Two side wheels keep a leaning tricycle from falling over. Their support bars, 20 mm square, are bolted at the upper end to cross pieces on the frame. Design one cross piece that serves at both places. Four a year.

Datum: middle of its underside.

- The bar heads bear on its rear face, 69 mm to each side and 10 mm up, each with an M8 screw that reaches 15 mm beyond the bar.
- At one place it is welded onto an aluminium plate 88 mm wide. At the other it is welded onto two nearly upright 20 mm tubes, 28 mm to each side. There the same plate, 56 mm wide and 10 mm thick at its end, is also welded to the front face, 20 mm ahead of the datum and level with the underside.
- Worst pull from one bar: 3.2 kN, made up of 1.25 kN straight back, 2.15 kN down and 2 kN outward.
- Outdoors.

A plain flat bar does this: 160 × 40 × 20 mm of 6061-T6, sawn to length and welded to the frame.

At the plate, the screw sits 25 mm outside the edge. The downward 2.15 kN then bends the bar with 54 N m, and 40 × 20²/6 = 2,667 mm³ gives 20 MPa. At the tubes the lever is longer, 41 mm to the tube's axis, and the same load gives 88 N m and 33 MPa. There is room for the softer metal near the weld.

The 160 mm length leaves 11 mm beyond each screw's axis, so a 20 mm bar bears across its full width at the screw, whatever its slant. The height of 20 mm does the same and puts the thread in the middle.

The M8 threads are 18 mm deep for 15 mm of screw, with the core drilled further for the tap. The 40 mm depth keeps them blind, so no water gets through. They are tapped in a jig after welding, because heat would distort them and shift their spacing.

The part in CadQuery (millimetres):

```python
"""Carrier."""

import cadquery as cq

CARRIER_W, CARRIER_DEEP, CARRIER_H = 160, 40, 20
STAY_HEAD_X = 69
SIDES = {-1: "left", 1: "right"}
CORE = {3: 2.5, 4: 3.3, 5: 4.2, 6: 5, 8: 6.8, 10: 8.5, 12: 10.2, 14: 12}
PITCH = {3: 0.5, 4: 0.7, 5: 0.8, 6: 1, 8: 1.25, 10: 1.5, 12: 1.75, 14: 2}


def blind_thread(d, mouths, deep):
    """A tapped hole, with its core drilled three pitches deeper."""
    thread = mouths.circle(d / 2).extrude(deep)
    core = mouths.circle(CORE[d] / 2).extrude(deep + 3 * PITCH[d])
    return thread.union(core)


def make_carrier():
    """Takes the heads of the outrigger stays, or of their braces, on its rear face."""
    part = cq.Workplane("XY").box(CARRIER_W, CARRIER_DEEP, CARRIER_H, centered=(True, True, False))
    for s in SIDES:
        mouth = cq.Workplane("XZ", origin=(s * STAY_HEAD_X, CARRIER_DEEP / 2, CARRIER_H / 2))
        part = part.cut(blind_thread(8, mouth, 18))
    return part


result = make_carrier()
```
